- Pivot for a small locking lever on the blade of pruning shears; permanent, never taken apart.
- Datum: the blade's front face, z = 0.
- Blade: hardened steel, z = -3 to 0, with a 3.1 mm hole.
- Lever: 1.5 mm thick, 4.4 mm hole, lying on the blade. It turns through 21°. Its arm starts to bend upward 5.2 mm from the axis.
- A wave washer, DIN 137 M4 (9 mm outside), sits on the lever. It must be held at a height of 0.8 mm, where it gives about 120 N; its friction keeps the lever in place.
- The lever pushes sideways with up to 130 N, when the thumb shoves it against its stop.
- A thumb cap on the lever's arm has its underside at z = 6.3.
- Damp; 200,000 a year.

The lever's friction depends on the washer's height, so that height must not change when the rivet is set. A shoulder 4.2 mm across and 2.3 mm long rests on the blade and fixes it: 1.5 mm for the lever plus 0.8 mm for the washer.

The tail is 3 mm and its end is hollow, with a 1.9 mm bore. It is rolled over behind the blade to 4.6 mm across and 0.7 mm high. A hollow end takes little force to roll, which spares the shoulder from being shortened.

The domed head is 9 mm across, to cover the washer, and stays inside the lever's bend. It is 3 mm high and ends at z = 5.3, below the thumb cap.

The side load is small: 130 N on 7.1 mm² is 18 MPa. Soft 23MnB4 bolt steel, cold headed and nickel plated, is enough and lets the tail be formed.

The model, in CadQuery:

```python
"""Latch rivet. z = 0 is the blade's face. With a tail length: the blank before it is set."""

import math

import cadquery as cq

BLADE_T = 3
LATCH_T = 1.5
RIVET_HEAD_D, RIVET_HEAD_H, RIVET_RIM = 9, 3, 0.7
RIVET_SHOULDER_D = 4.2
RIVET_TAIL_D = 3
RIVET_BORE, RIVET_SET_D, RIVET_SET_H = 1.9, 4.6, 0.7  # a hollow end, rolled over with little force
WAVE_GAP = 0.8


def dome(d, rim, height):
    """A round head on z = 0."""
    radius = ((d / 2) ** 2 + (height - rim) ** 2) / (2 * (height - rim))
    half = math.asin(d / 2 / radius) / 2
    return (
        cq.Workplane("XZ")
        .moveTo(0, 0)
        .lineTo(d / 2, 0)
        .lineTo(d / 2, rim)
        .threePointArc((radius * math.sin(half), height - radius + radius * math.cos(half)), (0, height))
        .close()
        .revolve(360, (0, 0, 0), (0, 1, 0))
        .edges(cq.selectors.RadiusNthSelector(0))
        .fillet(0.3)
    )


tail = None

under, end, r, bore = LATCH_T + WAVE_GAP, -BLADE_T - (tail or RIVET_SET_H), RIVET_TAIL_D / 2, RIVET_BORE / 2

section = (
    cq.Workplane("XZ")
    .moveTo(0, under)
    .lineTo(RIVET_SHOULDER_D / 2, under)
    .lineTo(RIVET_SHOULDER_D / 2, 0)
    .lineTo(r, 0)
)
if tail:
    section = section.lineTo(r, end + 0.3).tangentArcPoint((-0.3, -0.3)).lineTo(bore, end)
else:
    section = (
        section.lineTo(r, -BLADE_T)
        .lineTo(RIVET_SET_D / 2, -BLADE_T)
        .lineTo(RIVET_SET_D / 2, end + 0.5)
        .tangentArcPoint((-0.5, -0.5))
        .lineTo(bore + 0.5, end)
        .tangentArcPoint((-0.5, 0.5))
    )
shank = (
    section.lineTo(bore, -BLADE_T)
    .lineTo(0, bore / 2 - BLADE_T)
    .close()
    .revolve(360, (0, 0, 0), (0, 1, 0))
)
head = dome(RIVET_HEAD_D, RIVET_RIM, RIVET_HEAD_H).translate((0, 0, under))

result = head.union(shank)
```
